Four small gear trains lie side by side in a prosthetic hand. Each has an idler on a fixed pin, and this part steadies the pins' free ends. y runs across the hand from the middle, z toward its back.

- Pins: 2 mm across, at y ±6.25 and ±18.75, z 1.5. They stand in a motor plate and reach 6 mm beyond its rear face.
- The idlers need a 4 mm gap between that face and this part.
- Two M2 × 8 screws with 4 mm spacers, at y ±12.5, z 1.5, go into threads in the motor plate.
- Larger gears, 12 across, turn in the same gap at z −6.45.
- Load: up to 11 N across each pin with a motor stalled.
- Room: 52.4 wide, z −11.5 to 13.4. The hand's curved shell cuts off the top corner on the thumb's side, where only about 24 from the middle is free at z 13.4.
- 150 a year.

A pin held only in one thin plate can tilt in its hole under the tooth load and spread the gear centres, so its far end gets a hole in a second plate. I choose 6061-T6 aluminium, 1.5 thick. Half of the 11 N on 2 × 1.5 mm of bore is under 2 MPa, so the thickness is ample, and the pins still come through by 0.5.

The outline is 52 × 23.5 mm with 4 mm corners, cut by laser. The laser's edge is not good enough for pin holes, so all six holes are made on the mill in one set-up, which also fixes their spacing.

The four pin holes are reamed to 2.03, a slip fit that lets the plate drop over all the pins at once. The two screw holes are drilled to 2.2, so the screws clamp the plate without fighting the pins for its position. Tumbling takes off the burrs.

The part in CadQuery (millimetres):

```python
"""Gear plate, drawn flat: x here is the brief's y, y is its z, and the thickness runs along z."""

import cadquery as cq

LANE_PITCH = 12.5
LANES = [(k - 1.5) * LANE_PITCH for k in range(4)]
PLATE = 1.5
MODULE = 0.3
PINION_TEETH = 15
MOTOR_Z = 6
IDLER_Z = MOTOR_Z - MODULE * PINION_TEETH
PLATE_HALF, PLATE_BOTTOM, PLATE_TOP, PLATE_R = 26, -11, 12.5, 4
SHAFT_D = 2
SLIP = 0.03
SPACER_Y = LANE_PITCH

pins = [(y, IDLER_Z) for y in LANES]
drilled = [(side * SPACER_Y, IDLER_Z) for side in (-1, 1)]

plate = (
    cq.Workplane("XY", origin=(0, (PLATE_TOP + PLATE_BOTTOM) / 2, 0))
    .box(2 * PLATE_HALF, PLATE_TOP - PLATE_BOTTOM, PLATE, centered=(True, True, False))
    .edges("|Z")
    .fillet(PLATE_R)
    .faces(">Z")
    .workplane(origin=(0, 0, 0))
    .pushPoints(pins)
    .hole(SHAFT_D + SLIP)
    .faces(">Z")
    .workplane(origin=(0, 0, 0))
    .pushPoints(drilled)
    .hole(2.2)
)

result = plate
```
